A gripper's rod turns through 180 degrees while the air piston that pulls it stands still. This piece fastens the piston to the rod's rear end. Distances run rearward from the steel washer on the rod's shoulder.

- The rod's M3 thread stands out 5 mm.
- The piston's hub is 3.5 mm thick with a 5 mm bore, and an O-ring in it seals on this piece.
- A bronze washer, 8.5 x 5 x 1, lies on each side of the hub.
- The piston must turn freely, with 0.1 mm of end play that needs no setting.
- Behind the hub there is a 10 mm recess; the cylinder's floor is at 9.8 mm.
- Pull: 235 N at 8 bar.
- No air may pass along the thread.
- It is tightened to 0.8 N m, from behind, with removable thread locker.

400 a year.

I make it a blind sleeve nut that bottoms on the washer. Its sleeve is 5.6 mm long: 3.5 for the hub, 2 for the two bronze washers and 0.1 of play. The fitter sets nothing and just tightens it, but the play is what four sizes leave over: at the usual ±0.1 on each it could vanish and the piston would be clamped. Sleeve length, hub and both bronze washers must each be held to ±0.02, which leaves 0.02 to 0.18 of play.

The sleeve is 4.97 mm across, to run in the 5 mm bores and serve as the O-ring's track. The closed end keeps air out of the thread. An 8.5 mm flange, 1.2 thick, takes the pull through the rear washer. Behind it a 5.5 mm hexagon, 2.3 long, takes the spanner. In all it is 9.1 mm long, 0.7 short of the cylinder's floor.

At 0.8 N m the thread pulls with about 1.3 kN, which presses the sleeve's end with 1,330 N / 8 mm² = 166 MPa. That calls for quenched and tempered 42CrMo4. Sleeve, flange and thread are turned in one chucking, so the flange runs true. No tool leaves the corner between sleeve and flange sharp, and a 0.2 mm radius there would hold the rear washer 0.12 mm off the flange and use up the play. So the sleeve has an undercut at the flange, 0.4 wide and 0.2 deep, which keeps that radius inside the washer's bore. It lies wholly under the rear washer, clear of the O-ring, and leaves 0.8 mm of wall round the thread.

The part in build123d (millimetres):

```python
"""Rod nut. A blind sleeve nut that bottoms on the rod's washer; what its sleeve is longer than hub and bronze washers is the piston's end play.
Its hexagon tightens it to 0.8 N m, and through the rod also the M3 thread at the rod's front end:
166 MPa on the sleeve's end, 430 MPa in the rod where it is necked to 2.3 mm beside its threads."""

from math import radians, tan
from build123d import *

LEAD_IN, EDGE = 0.4, 0.3
PITCH = {2.5: 0.45, 3: 0.5, 4: 0.7, 5: 0.8, 8: 0.75, 25: 0.75}  # ISO metric: coarse to M5, fine above
DRILL_POINT = 140
HUB_L = 3.5
THRUST_D, THRUST_T, THRUST_PLAY = 8.5, 1, 0.05
ROD_THREAD = 3
SLEEVE_NUT_D, SLEEVE_NUT_L = 4.97, HUB_L + 2 * (THRUST_T + THRUST_PLAY)
ROD_NUT_FLANGE_T, ROD_NUT_AF, ROD_NUT_HEX_L, ROD_NUT_DEPTH = 1.2, 5.5, 2.3, 6
UNDERCUT_W, UNDERCUT_D = 0.4, SLEEVE_NUT_D - 2 * 0.2  # takes the tool's corner radius, so the rear washer lies flat on the flange
Z = Vector(0, 0, 1)


def turned(profile, at=(0, 0, 0), way=Z, mode=Mode.ADD):
    """Revolves a profile of (diameter, distance) about the line from at along way."""
    frame = Plane(at, z_dir=way)
    with BuildSketch(Plane(at, x_dir=frame.x_dir, z_dir=-frame.y_dir)) as section:
        Polygon(*[(d / 2, s) for d, s in profile], align=None)
    revolve(section.sketch, Axis(at, way), mode=mode)


def bored(profile, at=(0, 0, 0), way=Z):
    turned([(0, profile[0][1]), *profile, (0, profile[-1][1])], at, way, Mode.SUBTRACT)


def point_length(d):
    return d / 2 / tan(radians(DRILL_POINT / 2))


def drilled(at, way, d, depth):
    turned([(0, 0), (d, 0), (d, depth), (0, depth + point_length(d))], at, way, Mode.SUBTRACT)


def countersunk(at, way, d):
    turned([(0, 0), (d, 0), (0, d / 2)], at, way, Mode.SUBTRACT)


def counterbored(at, way, d, depth):
    bored([(d, 0), (d, depth)], at, way)


def tapped(at, way, d, depth):
    drilled(at, way, d - PITCH[d], depth + 2 * PITCH[d])
    counterbored(at, way, d, depth)
    countersunk(at, way, d + LEAD_IN)


def hexagon(af):
    with BuildSketch() as outline:
        RegularPolygon(af / 2, 6, major_radius=False)
    return outline.sketch


ROD_NUT_HEX_AT = SLEEVE_NUT_L + ROD_NUT_FLANGE_T
ROD_NUT_OUTSIDE = [(SLEEVE_NUT_D - EDGE, 0), (SLEEVE_NUT_D, LEAD_IN), (SLEEVE_NUT_D, SLEEVE_NUT_L - UNDERCUT_W), (UNDERCUT_D, SLEEVE_NUT_L - UNDERCUT_W),
                   (UNDERCUT_D, SLEEVE_NUT_L), (THRUST_D, SLEEVE_NUT_L)]

with BuildPart() as sleeve:
    turned([(0, 0), *ROD_NUT_OUTSIDE, (THRUST_D, ROD_NUT_HEX_AT), (0, ROD_NUT_HEX_AT)])
    extrude(Plane.XY.offset(ROD_NUT_HEX_AT) * hexagon(ROD_NUT_AF), ROD_NUT_HEX_L)
    tapped((0, 0, 0), Z, ROD_THREAD, ROD_NUT_DEPTH)

result = sleeve.part
```
